Each of three belt drives in a coating robot needs a mount for its idler that can be shifted to tighten the belt and then locked. The idler is 18 mm long and 19 mm across, turns on a 5 mm pin with a 0.5 mm shim at each end, and has its middle 11.5 mm above a 6 mm thick floor in a way at least 30 mm wide. The belt pulls it with 100 N at rest, and with up to 500 N when the strongest motor drives with its full 250 N, as both strands at the idler can then carry that force. 4 mm of adjustment is enough. The floor beyond the idler may be drilled and tapped, and a key can come from the far end. We build 1,200 a year.

A pin held at one end would tilt under 100 N and let the belt wander, so a fork holds it at both ends. The fork's gap is 19.3 mm: idler and shims take 19, which leaves 0.3 mm of play.

The mount is milled from a 6061 block, 28 mm wide to fit the way. The pin's hole is reamed through both arms before the fork is opened, so they line up. Half the pull acts on the upper arm, 9.7 mm above the solid base, and bends the 3 mm web with about 11 MPa at rest and 57 MPa at 500 N, far below the 240 MPa at which 6061-T6 yields.

Three slots behind the idler give the 4 mm of shift. The middle one runs on a pin in the floor, and an M4 jack screw in the tail bears on that pin to draw the belt tight. M4 screws in the outer slots then lock it, so tightening and locking are separate.

CAD program (OpenSCAD, mm):

```openscad
// Tension plate. Its fork holds the idler's pin at both ends. A jack screw in its tail bears on a pin in the floor and draws the belt tight; two screws lock it.

$fn = 96;
eps = 0.01;

BELT_W = 15;
BELT_H = 11.5;
IDLER_L = BELT_W + 3;
IDLER_H = BELT_H - IDLER_L / 2;
SHIM = [5.1, 6.5, 0.5];
IDLER_PIN_SEAT = 4.96;  // reamed for an ISO 2338 h8 pin, which slides through the bearings and is tight in the fork
FORK_GAP = [IDLER_H - SHIM[2], IDLER_H + IDLER_L + SHIM[2] + 0.3];
FORK_H = 24;
FORK_WEB = [10.5, 13.5];
TENSION_T = 13;
TENSION_W = 28;
TENSION_ENDS = [-5.5, 31];
TENSION_RANGE = 4;
TENSION_X = 20.5;  // lock screws and anchor pin stand abreast, beyond the idler
TENSION_SCREWS = [-8.5, 8.5];
TENSION_SLOT = 5.4;
JACK_D = 4;
JACK_H = 9;

module block(xs, ys, zs) {
    translate([xs[0], ys[0], zs[0]])
        cube([xs[1] - xs[0], ys[1] - ys[0], zs[1] - zs[0]]);
}

module slot(length, d, h) {
    linear_extrude(h)
        hull()
            for (x = [-length / 2, length / 2])
                translate([x, 0]) circle(d = d);
}

across = [-TENSION_W / 2, TENSION_W / 2];

difference() {
    union() {
        block(TENSION_ENDS, across, [0, TENSION_T]);
        block([TENSION_ENDS[0], FORK_WEB[1]], across, [0, FORK_H]);
    }

    // fork gap
    block([TENSION_ENDS[0] - eps, FORK_WEB[0]], [across[0] - eps, across[1] + eps], FORK_GAP);

    // slots for the anchor pin and the lock screws
    for (y = [0, each TENSION_SCREWS])
        translate([TENSION_X, y, -eps])
            slot(TENSION_RANGE, TENSION_SLOT, TENSION_T + 2 * eps);

    // idler pin
    translate([0, 0, -eps])
        cylinder(d = IDLER_PIN_SEAT, h = FORK_H + 2 * eps);

    // jack screw
    translate([TENSION_X, 0, JACK_H])
        rotate([0, 90, 0])
            cylinder(d = JACK_D, h = TENSION_ENDS[1] - TENSION_X + eps);
}
```
